This platform is carried by a delta robot's six rods and holds the motor that turns the gripped part. Keep it light, since it accelerates at 15 m/s².

Datum: the robot's axis and the plane of the three wrist axes, positive toward the tool. The wrist axes lie 33 mm out, 120° apart, each square to its radius. Each takes two 10 x 19 x 5 bearings with an 11.8 mm sleeve between, outer rings 0.1 mm below the faces. Rods stand 28 mm each side, swing 38.4° and pull with up to 250 N a pair.

The motor is 36.5 mm round and 22 mm long, on a lid at −14.5 mm that needs three M3 threads at 22 mm radius. Its 6 mm wire guard stands 18 mm out at 270°, with a wrist at 0°. The 5 mm shaft ends at +19.5 mm, and nozzles need 8 mm of it. 200 a year.

Three wrists and a motor bore have to sit true to each other, so the platform is one piece of 6061. It is milled on both faces, then indexed for each wrist's bore.

The body is a 46 mm round cup. Its 37 mm pocket leaves 0.25 mm round the motor and a 4.5 mm wall, and a slot beside it takes the wire guard. The roof is 3 mm thick and ends at +11 mm, which leaves 8.5 mm of shaft for the nozzle, through a 16 mm hole.

Three lugs carry the wrists. They are 22 mm wide, which is the sleeve, two bearings and 0.1 mm at each face. Below and at the end they are cut away and rounded, down to 1 to 1.5 mm round the bearing bore, to save weight and clear the rods. M3 threads beside each bore take button heads that catch the bearings. The lid's threads sit in line with the lugs, where there is metal to hold them.

The model, in build123d:

```python
"""Platform."""

import math
from build123d import *

LEG_ANGLES = (0, 120, 240)
WRIST_R = 33
LEAD_IN = 0.3
PITCH = {2: 0.4, 2.5: 0.45, 3: 0.5, 4: 0.7, 5: 0.8}
BOSS_HALF = 11
BOSS_CORNER = 2
BOSS_ROUND = 10
BOSS_BORE = 19.02  # 19 F7: the outer rings are bonded in, each good for 1300 N along the shaft against 155 from a pair of rods at full swing
KEEPER_R, KEEPER_ANGLES, KEEPER_TAP = 11.7, (45, 225), 6.5  # button heads that seat on the boss, and lap over the outer ring as a catch
PLATFORM_R, PLATFORM_BOTTOM, PLATFORM_FILLET, PLATFORM_HOLE = 23, -14.5, 3.2, 16
LUG_END, STUB_END = 43.5, 27
PLATFORM_CHAMFER = 0.4  # round the tool face, and on the lid along their seam
LID_SCREW_R = 22
LID_TAP = 6.5
STEPPER_D = 36.5
STEPPER_L = 22
STEPPER_PLAY = 0.5
WIRE_AT = -18
WIRE_WAY = 6.4


def polar(radius, angle):
    return radius * math.cos(math.radians(angle)), radius * math.sin(math.radians(angle))


def turned(*outline):
    """The half section of a round piece, from (radius, z) corners."""
    with BuildSketch(Plane.XZ) as section:
        Polygon(*outline, align=None)
    return section.sketch


def rounded(corners, radii):
    """A flat outline with a radius (or 0) at each corner."""
    with BuildSketch() as outline:
        Polygon(*corners, align=None)
        for corner, radius in zip(corners, radii):
            if radius:
                fillet(outline.vertices().sort_by_distance((*corner, 0))[0], radius)
    return outline.sketch


def bore(diameter, depth, sink=0):
    """A blind hole down from z = 0, with a drill's point and a countersunk mouth."""
    radius, point = diameter / 2, diameter / 2 * math.tan(math.radians(20))
    mouth = [(radius + sink, 0), (radius, -sink)] if sink else [(radius, 0)]
    with BuildPart() as hole:
        revolve(turned((0, 0), *mouth, (radius, -depth), (0, -depth - point)), Axis.Z)
    return hole.part


def tapped(size, depth):
    """A blind thread down from z = 0, over a tap drill that goes two pitches further."""
    with BuildPart() as hole:
        add(bore(size - PITCH[size], depth + 2 * PITCH[size]))
        Cylinder(size / 2, depth, align=(Align.CENTER, Align.CENTER, Align.MAX))
    return hole.part


FLIP = Rot(180, 0, 0)
KEEPER_SPOTS = [polar(KEEPER_R, angle) for angle in KEEPER_ANGLES]
LID_SPOTS = [polar(LID_SCREW_R, leg) for leg in LEG_ANGLES]


def bearing_seat():
    """The bore of a wrist, along z, with the tapped holes of its four keeper screws."""
    radius = BOSS_BORE / 2
    with BuildPart() as seat:
        revolve(turned((0, -BOSS_HALF), (radius + LEAD_IN, -BOSS_HALF), (radius, LEAD_IN - BOSS_HALF), (radius, BOSS_HALF - LEAD_IN),
                       (radius + LEAD_IN, BOSS_HALF), (0, BOSS_HALF)), Axis.Z)
        with Locations(KEEPERS):
            add(tapped(3, KEEPER_TAP))
    return seat.part


KEEPERS = [Pos(x, y, side * BOSS_HALF) * Rot(90 - 90 * side, 0, 0) for side in (1, -1) for x, y in KEEPER_SPOTS]


def platform_outline(reach):
    with BuildSketch() as outline:
        Circle(PLATFORM_R)
        with PolarLocations(0, len(LEG_ANGLES)):
            Rectangle(reach, 2 * BOSS_HALF, align=(Align.MIN, Align.CENTER))
        fillet([v for v in outline.vertices() if abs(math.hypot(v.X, v.Y) - PLATFORM_R) < 0.01], PLATFORM_FILLET)
    return outline.sketch


def stepper_pocket():
    with BuildSketch() as pocket:
        Circle((STEPPER_D + STEPPER_PLAY) / 2)
        with Locations((0, WIRE_AT + 3)):
            SlotCenterToCenter(6, WIRE_WAY, rotation=90)
    return pocket.sketch


def lug_cutaway():
    """What is cut round a lug, seen along its bearings."""
    far, low, high = LUG_END + 5, PLATFORM_BOTTOM - 1, BOSS_HALF + 1
    return rounded([(STUB_END, low), (far, low), (far, high), (WRIST_R, high), (WRIST_R, BOSS_HALF), (LUG_END, BOSS_HALF), (LUG_END, -BOSS_HALF), (STUB_END, -BOSS_HALF)],
                   [0, 0, 0, 0, 0, BOSS_CORNER, BOSS_ROUND, 0])


WRIST = Pos(WRIST_R, 0, 0) * Rot(90, 0, 0)
STEPPER_ROOF = PLATFORM_BOTTOM + STEPPER_L + 0.5

with BuildPart() as platform:
    extrude(Pos(0, 0, PLATFORM_BOTTOM) * platform_outline(LUG_END), BOSS_HALF - PLATFORM_BOTTOM)
    chamfer(platform.faces().sort_by(Axis.Z)[-1].edges(), PLATFORM_CHAMFER)
    for leg in LEG_ANGLES:
        extrude(Rot(0, 0, leg) * (Plane.XZ * lug_cutaway()), BOSS_HALF + 1, both=True, mode=Mode.SUBTRACT)
    with Locations([Rot(0, 0, leg) * WRIST for leg in LEG_ANGLES]):
        add(bearing_seat(), mode=Mode.SUBTRACT)
    extrude(Pos(0, 0, PLATFORM_BOTTOM) * stepper_pocket(), STEPPER_ROOF - PLATFORM_BOTTOM, mode=Mode.SUBTRACT)
    Hole(PLATFORM_HOLE / 2)
    with Locations([Pos(x, y, PLATFORM_BOTTOM) * FLIP for x, y in LID_SPOTS]):
        add(tapped(3, LID_TAP), mode=Mode.SUBTRACT)

result = platform.part
```
